The hip and knee drives of a walking robot need a fixed front piece that holds the output bearing. Its mounting face is z = 0; the output points to +z.

- Output bearing: outer ring 116 × 8, from z = −7 to 1. Shaft seal 111 × 2, from z = 1 to 3.
- Gear ring, seated at z = −8: its 115.97 spigot reaches in 1.04 mm and clamps the bearing. Eight M4 threads on 129, the first at 22.5°.
- Motor housing, also at z = −8: five M3 threads on 152, the first at 36°.
- The heads of these thirteen screws lie below z = 0.
- Ten M4 screws on 152, the first at 18°, pass through to the frame.
- At the knee, the thigh lies on z = 0 and has a 120.1 bore to centre the drive.
- Loads: 340 N m from gear ring to frame; 4.2 kN across the bearing.
- A panel leaves a 162 hole around it.
- 200 a year, for dry rooms.

Everything here is round and shares one axis, so the piece is turned from 7075-T6 tube and then drilled. The flange is 160 across and 8 thick, inside the panel's hole.

The bearing seat is bored to 115.99, a light press. It ends at a shoulder at z = 1, and the 2 mm lip beyond it, bored to 111, takes the seal. The seat runs 1 mm past the bearing at the back, which lets in the gear ring's spigot. Outside, the lip is a 119.97 nose, 3 high, that centres the drive in the thigh.

The eight M4 screws pass on the 340 N m by friction: 340/(8 × 0.0645) = 659 N each, which at a friction of 0.15 takes 4.4 kN of preload. Their counterbores are 4.3 deep and leave 3.7 under the heads. The five M3 screws sit midway between through holes on the same circle, so the flange needs no second ring of width.

The model, in FreeCAD:

```python
"""Front plate. Seats the output bearing and its seal."""

import math
import FreeCAD as App
import Part
from FreeCAD import Vector

PLAY = 0.03  # the nose is this much under its nominal 120
NIP = 0.01  # interference of the output bearing's outer ring
LEAD = 0.5  # lead-in chamfer
METRIC = {3: (0.5, 3.4, 5.5, 6, 2.5), 4: (0.7, 4.5, 7, 7.6, 3)}
SINK = 0.3  # a cap head lies this far under its face

flange = 160
mount = (10, 4, 152)
pilot = 120
nose = 3
front = -8
roller = (100, 116, 8)
roller_z = -7
seal = 111
ring_screws = (8, 4, 129)
case_screws = (5, 3, 152)


def polar(r, degrees):
    return (r * math.cos(math.radians(degrees)), r * math.sin(math.radians(degrees)))


def bolt_circle(count, d):
    """Evenly spaced points, half a step off the X axis."""
    return [polar(d / 2, 180 / count + k * 360 / count) for k in range(count)]


def half_section(points):
    """The half section of a round piece from (diameter, z) or (diameter, z, chamfer)."""
    corners, out = [Vector(p[0] / 2, 0, p[1]) for p in points], []
    for k, (p, c) in enumerate(zip(points, corners)):
        if len(p) > 2:
            for j in (k - 1, (k + 1) % len(points)):
                along = corners[j] - c
                out.append(c + along * (p[2] / along.Length))
        else:
            out.append(c)
    return Part.Face(Part.makePolygon(out + [out[0]]))


def turn(points):
    return half_section(points).revolve(Vector(0, 0, 0), Vector(0, 0, 1), 360)


def clearance(points, m, depth, sunk=0):
    hole, wide = METRIC[m][1], METRIC[m][3]
    tools = []
    for x, y in points:
        tool = Part.makeCylinder(hole / 2, depth, Vector(x, y, -depth))
        if sunk:
            tool = tool.fuse(Part.makeCylinder(wide / 2, sunk, Vector(x, y, -sunk)))
        tools.append(tool)
    return tools


top = roller_z + roller[2]
part = turn([
    (seal, nose),
    (pilot - PLAY, nose, LEAD),
    (pilot - PLAY, 0),
    (flange, 0, LEAD),
    (flange, front, LEAD),
    (roller[1] - NIP, front, LEAD),
    (roller[1] - NIP, top),
    (seal, top),
])
holes = clearance(bolt_circle(mount[0], mount[2]), mount[1], -front)
for count, m, circle in (ring_screws, case_screws):
    holes += clearance(bolt_circle(count, circle), m, -front, m + SINK)

result = part.cut(holes).removeSplitter()
Part.show(result)
```
